The robot's battery sits on a steel tray, which closes the floor from below and is lowered for service. Design the piece that holds the pack down on the tray, also when the robot hits a sill or is laid on its side.

Measure from the tray's top face and the pack's centre. The pack is 134 mm wide across the robot, weighs 5.2 kg and stands on 2 mm pads, so its top is at 145. Two foam blocks, 40 × 30 and 5 thick, lie on it, 45 to either side; they should be squeezed by 30%. The tray has M4 nuts at 83 to either side, 11 ahead of and 11 behind the centre.

The tray stays under the floor; the pack goes up through it with your part on. Beyond the pack's own opening there is a slot 46 wide and 188 long. The deck is 160 above the tray. Allow 5 g upward. 3,000 a year.

The strap is a hat of 1.9 mm DC01, laser-cut, bent four times and zinc plated. It goes over the pack and lands on the tray's nuts with two feet.

The height comes from the foam: squeezed by 30%, 5 mm becomes 3.5, so the underside lies at 145 + 3.5 = 148.5. The legs stand 1 mm off the pack on each side, which lets the strap slip over it yet keeps the pack from shifting sideways. It is 40 wide, like the foam, and 182 long over the feet, so 3 mm remain all round in the floor's slot.

At 5 g the pack pulls with 255 N, half on each foot. The foam presses 24 mm inside the legs, which gives up to about 127 MPa in the top, below the steel's yield of at least 140. The screws sit 14 mm outside the legs, which gives about 74 at the lower bends. Two screws in each foot keep it from turning. The feet's corners are rounded to 4.

The part in OpenSCAD (millimetres):

```openscad
// Battery strap. Squeezes the foam on top of the pack by 30%.

$fn = 96;
eps = 0.01;

SIDES = [-1, 1];
CLEAR_M4 = 4.5;  // ISO 273 medium clearance hole
SHEET = 1.9;
BATTERY = [186, 134, 143];
PAD_T = 2;
STRAP_W = 40;
STRAP_SCREW_X = 11;
STRAP_SCREW_Y = 83;
FOAM_T = 5;
FOAM_SQUEEZE = 1.5;
STRAP_H = PAD_T + BATTERY[2] + FOAM_T - FOAM_SQUEEZE;
STRAP_L = 2 * STRAP_SCREW_Y + 16;
CORNER_R = 4;

leg = BATTERY[1] / 2 + 1 + SHEET / 2;
top = STRAP_H + SHEET / 2;
foot = SHEET / 2;

function way(a, b) = (b - a) / norm(b - a);
function left(w) = [-w[1], w[0]];
function reversed(v) = [for (i = [len(v) - 1 : -1 : 0]) v[i]];

// One skin of the sheet: side is 1 for the left of the middle line, -1 for the right.
function skin(p, t, side) =
    let (n = len(p) - 1, steps = $fn / 4)
    concat(
        [p[0] + side * t / 2 * left(way(p[0], p[1]))],
        [for (i = [1 : n - 1])
            let (
                before = way(p[i - 1], p[i]),
                after = way(p[i], p[i + 1]),
                turn = cross(before, after),
                centre = p[i] + 1.5 * t * (after - before),
                r = 1.5 * t - side * turn * t / 2
            )
            for (k = [0 : steps])
                let (a = 90 * k / steps)
                centre + r * (sin(a) * before - cos(a) * after)],
        [p[n] + side * t / 2 * left(way(p[n - 1], p[n]))]
    );

// The section of a sheet along a middle line with square turns; the inside radius is its thickness.
module folded(middle, t) {
    polygon(concat(skin(middle, t, -1), reversed(skin(middle, t, 1))));
}

// The strap seen from above, with rounded corners on the feet.
module outline() {
    offset(r = CORNER_R)
        square([STRAP_W - 2 * CORNER_R, STRAP_L - 2 * CORNER_R], center = true);
}

module strap() {
    end = STRAP_L / 2 + eps;
    difference() {
        intersection() {
            rotate([90, 0, 90])
                linear_extrude(height = STRAP_W + 2 * eps, center = true)
                    folded([[-end, foot], [-leg, foot], [-leg, top],
                            [leg, top], [leg, foot], [end, foot]], SHEET);
            translate([0, 0, -1])
                linear_extrude(height = STRAP_H + SHEET + 2)
                    outline();
        }
        for (x = SIDES, y = SIDES)
            translate([x * STRAP_SCREW_X, y * STRAP_SCREW_Y, -eps])
                cylinder(h = SHEET + 2 * eps, d = CLEAR_M4);
    }
}

strap();
```
